I need the magnet body for a spring-applied holding brake inside a servo motor. Its coil pulls a flat steel armature back against six springs, 156 N in all, across a 0.1 mm gap.

Pole face = zero, rearward positive. Angles run from the side where the cable comes in, counter-clockwise seen from behind.
- Coil, ready wound on a bobbin: 27.7 inside, 40.9 outside, from 0.3 to 12.5 mm. Its socket, 7.6 wide and 5.6 deep, points outward at 0° and reaches 26.5 mm from the axis.
- Springs: 4.2 mm across, 26 N each when 10.1 mm long, pushing on the armature.
- Three spacers with M2.5 screws on a 46 mm circle at 60°, 180° and 300°.
- Behind: a shield with a 32.96 mm pilot, 0.8 long, and M2.5 screws on a 44 mm circle at 75°, 195° and 315°.
- Shaft 14 mm; housing bore 55.5 mm; length up to 18 mm.

It passes 2 N m to the shield. 10,000 a year.

The body is the coil's iron path, so it has to be soft steel in one piece. It is round apart from holes and one slot, so I turn it from free-cutting steel 11SMnPb30 and zinc-plate it against rust.

A groove from 27.6 to 41 mm, 12.5 deep, takes the bobbin. The inner pole, between the 16 mm bore and the groove, has 397 mm². Balancing the 156 N takes roughly 0.8 T there, well below saturation. The back is 3.2 mm thick at its thinnest, so the flux can turn outward.

The springs stand in the outer pole, in pockets 4.5 across and 10 deep on a 47.5 mm circle. That leaves 1 mm of steel on each side. They fall between the spacers' threads and clear of the socket.

The socket's slot, 8 wide and 7 deep, is open to the pole face, so bobbin and socket drop in together. A recess of 33 x 1 mm at the back centres the body on the shield.

The part in CadQuery (millimetres):

```python
"""Brake body."""

from math import cos, radians, sin, tan
import cadquery as cq

BRAKE_D = 54
BRAKE_BORE = 16
BRAKE_L = 16.7
BRAKE_PCD, BRAKE_SCREW_ANGLES, BRAKE_THREAD = 44, (75, 195, 315), (2.5, 3.6, 4.3)  # size, thread depth, drill depth
SPACER_PCD, SPACER_ANGLES, SPACER_THREAD = 46, (60, 180, 300), (2.5, 5, 6.5)
COIL_GROOVE = (27.6, 41)
COIL_DEPTH = 12.5
LEAD_SLOT_W, LEAD_SLOT_DEPTH = 8, 7  # open to the pole face, for the bobbin's socket
BRAKE_PILOT_D = 33
BRAKE_RECESS = 1
SPRING_PCD, SPRING_ANGLES = 47.5, range(30, 360, 60)
SPRING_POCKET_D, SPRING_POCKET = 4.5, 10
PITCH = {2: 0.4, 2.5: 0.45, 3: 0.5, 5: 0.8}


def polar(radius, angle):
    a = radians(angle)
    return (radius * cos(a), radius * sin(a))


def turn(corners):
    """A solid revolved about the Z axis, from corners (radius, z)."""
    return cq.Workplane("XZ").polyline(corners).close().revolve(360, (0, 0), (0, 1))


def rise(height, angle):
    return height * tan(radians(angle))


def tapped_hole(size, thread, drilled):
    """A blind tapped hole from z = 0 downward, with the drill's point."""
    core = (size - PITCH[size]) / 2
    return turn([(0, 0), (size / 2, 0), (size / 2, -thread), (core, -thread), (core, -drilled), (0, -drilled - rise(core, 20))])


BRAKE_SCREWS = [polar(BRAKE_PCD / 2, a) for a in BRAKE_SCREW_ANGLES]
SPRINGS = [polar(SPRING_PCD / 2, a) for a in SPRING_ANGLES]
SPACERS = [polar(SPACER_PCD / 2, a) for a in SPACER_ANGLES]
BRAKE_CHAMFER = 0.3

outer, bore, recess = BRAKE_D / 2, BRAKE_BORE / 2, BRAKE_PILOT_D / 2
spacer_hole = tapped_hole(*SPACER_THREAD).rotate((0, 0, 0), (1, 0, 0), 180)
back_hole = tapped_hole(*BRAKE_THREAD)

coil_groove = cq.Workplane("XY").circle(COIL_GROOVE[1] / 2).circle(COIL_GROOVE[0] / 2).extrude(COIL_DEPTH)
lead_slot = (
    cq.Workplane("XY")
    .box(outer, LEAD_SLOT_W, LEAD_SLOT_DEPTH, centered=(False, True, False))
    .translate((sum(COIL_GROOVE) / 4, 0, 0))
)
spring_pockets = cq.Workplane("XY").pushPoints(SPRINGS).circle(SPRING_POCKET_D / 2).extrude(SPRING_POCKET)

body = (
    turn([(bore, 0), (outer - BRAKE_CHAMFER, 0), (outer, BRAKE_CHAMFER), (outer, BRAKE_L - BRAKE_CHAMFER), (outer - BRAKE_CHAMFER, BRAKE_L),
          (recess + BRAKE_CHAMFER, BRAKE_L), (recess, BRAKE_L - BRAKE_CHAMFER), (recess, BRAKE_L - BRAKE_RECESS), (bore, BRAKE_L - BRAKE_RECESS)])
    .cut(coil_groove)
    .cut(lead_slot)
    .cut(spring_pockets)
)
for x, y in SPACERS:
    body = body.cut(spacer_hole.translate((x, y, 0)))
for x, y in BRAKE_SCREWS:
    body = body.cut(back_hole.translate((x, y, BRAKE_L)))

result = body
```
